For 500 instruments a year, please work out the insulation on the right-hand wall of a heated aluminium box. The wall reaches 250 °C, and a thin steel cover stands 10 mm outside it, ending 30.5 mm above the floor on this side.

Measure from the cover's front inner face and from the floor. The space is 120 mm long front to rear, and 110.5 mm high, up to the underside of a mat that covers the top. The box's wall itself runs from 10 to 110 mm; the front and rear insulation is only as wide as the box, so the corners are still open.

A heated line, 14 mm in diameter, leaves the box through this wall, 22 mm from the front and 21.5 mm above the floor. The wall's own slot for it is 16 mm wide and open below. The line is already in place when the cover, with its insulation fixed inside, is lowered over the box. Heat lost round the line would leave a cold spot.

The mat has to fill 10 mm of space at 250 °C, so it is glass-fibre needle felt, 10 mm thick and good for 500 °C. A steel-rule die cuts it in one stroke.

It is 120 mm long rather than the wall's 100, which closes the two open corners. At 110 mm high it stops 0.5 mm above the floor, so the cover can come right down.

Because the cover drops over the line, the opening is a slot from the lower edge, not a hole. It is 14 mm wide with a round top, the line's own size, so the soft mat closes on its top and sides. Below the line the mat's slot stays open for 14 mm, the price of lowering the cover over it. This opening lies in front of the one in the box's wall and would leave a cold spot at the line, so a plug of the same felt fills it. The die cuts the plug from the slot's own offcut in the same stroke, 14 mm wide and 18 mm high, by two more rules across the slot, one at its mouth and one 18 mm above. It is a loose piece, so the program draws the mat alone. It is wedged into the 14.5 mm between floor and line before the cover comes down. The extra 3.5 mm lets the line sink into the plug's flat top, so the felt closes round its underside too. The strip in front of the slot is 15 mm wide, enough to hold together in handling.

With a conductivity near 0.06 W/m K, the loss is about 0.06 × 0.0132/0.01 × 170 = 13 W, still to be measured.

CAD program (CadQuery, mm):

```python
"""Right lagging, drawn flat: x runs to the rear, with the cover's front inner face at x = 185; y runs up, with the floor at y = 369.5."""

import cadquery as cq

SHEET = 1.5
PLATE = 3
THIN = 1
PAN_Z = 368
TRAY_Z = PAN_Z + SHEET
BLOCK_Z = (376, 436)
LINER_Y, LINER_Z, LAG = (195, 295), (BLOCK_Z[0], 477), 10  # the heated aluminium box, and the thickness of its insulation
MANIFOLD_Y = (LINER_Y[0] - LAG - THIN, LINER_Y[1] + LAG + THIN)
HOSE_Y = 207
HOSE_Z = 391
SIDE_SLOTS = [(HOSE_Y, HOSE_Z, 16)]


def open_slots(rows, depth, less=0):
    """Slots that are open below, so that a wall drops over what passes through it."""
    slots = cq.Workplane("XY")
    for place, z, width in rows:
        slots = slots.moveTo(place, z - 50).slot2D(100 + width - less, width - less, 90)
    return slots.extrude(depth)


LAG_Y = (MANIFOLD_Y[0] + THIN, MANIFOLD_Y[1] - THIN)
LAG_Z = (TRAY_Z + 0.5, LINER_Z[1] + PLATE)
span = LAG_Y
rows = SIDE_SLOTS

result = (
    cq.Workplane("XY", origin=(span[0], LAG_Z[0], 0))
    .box(span[1] - span[0], LAG_Z[1] - LAG_Z[0], LAG, centered=False)
    .edges("|Z")
    .fillet(2)
    .cut(open_slots(rows, LAG, 2))  # the lowest 18 of the offcut is the plug that goes under the line
)
```
